A small release lever must rock freely between the cheeks of a pressed handle, and this pin is its pivot. The cheeks are 1.52 mm sheet, 6.36 mm apart inside, with a 2.6 mm hole in the near one and a 2 mm hole in the far one; the lever between them is 6 mm wide with a 2.7 mm hole, and it loads the pin with at most 280 N when a finger presses as hard as allowed. Setting the pin must not squeeze the cheeks onto the lever, the tool may be 13 mm thick, and 200,000 are used a year.

A plain rivet would draw the cheeks together as its head is formed and could jam the lever. This one has a step. Its 2.5 mm shank ends in a shoulder that bears on the inside of the far cheek, and only a 2 mm tenon passes through and is spun over. The cheeks stay 6.36 mm apart, so the lever keeps 0.36 mm of side play.

The load is small: 280 / (2 × 3.14) = 45 MPa, even if both shear planes had only the tenon's section. Low-carbon C10C is enough and heads easily. The rivet is cold-headed with one dome and a straight tenon, 1.9 mm thick and 3.7 mm long, and nickel plated. Spinning swells the tenon to fill its 2 mm hole and forms the second dome.

The domed heads are 3.6 mm across and 0.9 mm high. Over both the tool measures 9.4 + 1.8 = 11.2 mm, within the 13 mm allowed.

The part in FreeCAD (millimetres):

```python
"""Lever rivet as set, with both domes formed; it is made with a straight tenon at the -Z end."""

import math

import FreeCAD as App
import Part
from FreeCAD import Vector

RIVET_RIM = 0.2
LEVER_RIVET = (2.5, 2, 3.6, 0.9)
SHEET = 1.52
WAIST = 4.7


def rivet(shank, tenon, head, height, half_grip):
    rim, shoulder = half_grip + RIVET_RIM, SHEET - half_grip
    top = half_grip + height
    rise = top - rim
    dome = ((head / 2) ** 2 + rise**2) / (2 * rise)
    half_angle = math.asin(head / 2 / dome) / 2
    mid_x = dome * math.sin(half_angle)
    mid_z = top - dome * (1 - math.cos(half_angle))
    upper_dome = Part.Arc(
        Vector(0, 0, top), Vector(mid_x, 0, mid_z), Vector(head / 2, 0, rim)
    ).toShape()
    side = Part.makePolygon([
        Vector(head / 2, 0, rim),
        Vector(head / 2, 0, half_grip),
        Vector(shank / 2, 0, half_grip),
        Vector(shank / 2, 0, shoulder),
        Vector(tenon / 2, 0, shoulder),
        Vector(tenon / 2, 0, -half_grip),
        Vector(head / 2, 0, -half_grip),
        Vector(head / 2, 0, -rim),
    ])
    lower_dome = Part.Arc(
        Vector(head / 2, 0, -rim), Vector(mid_x, 0, -mid_z), Vector(0, 0, -top)
    ).toShape()
    axis = Part.makeLine(Vector(0, 0, -top), Vector(0, 0, top))
    profile = Part.Face(Part.Wire([upper_dome, *side.Edges, lower_dome, axis]))
    return profile.revolve(Vector(0, 0, 0), Vector(0, 0, 1), 360)


result = rivet(*LEVER_RIVET, WAIST)
Part.show(result)
```
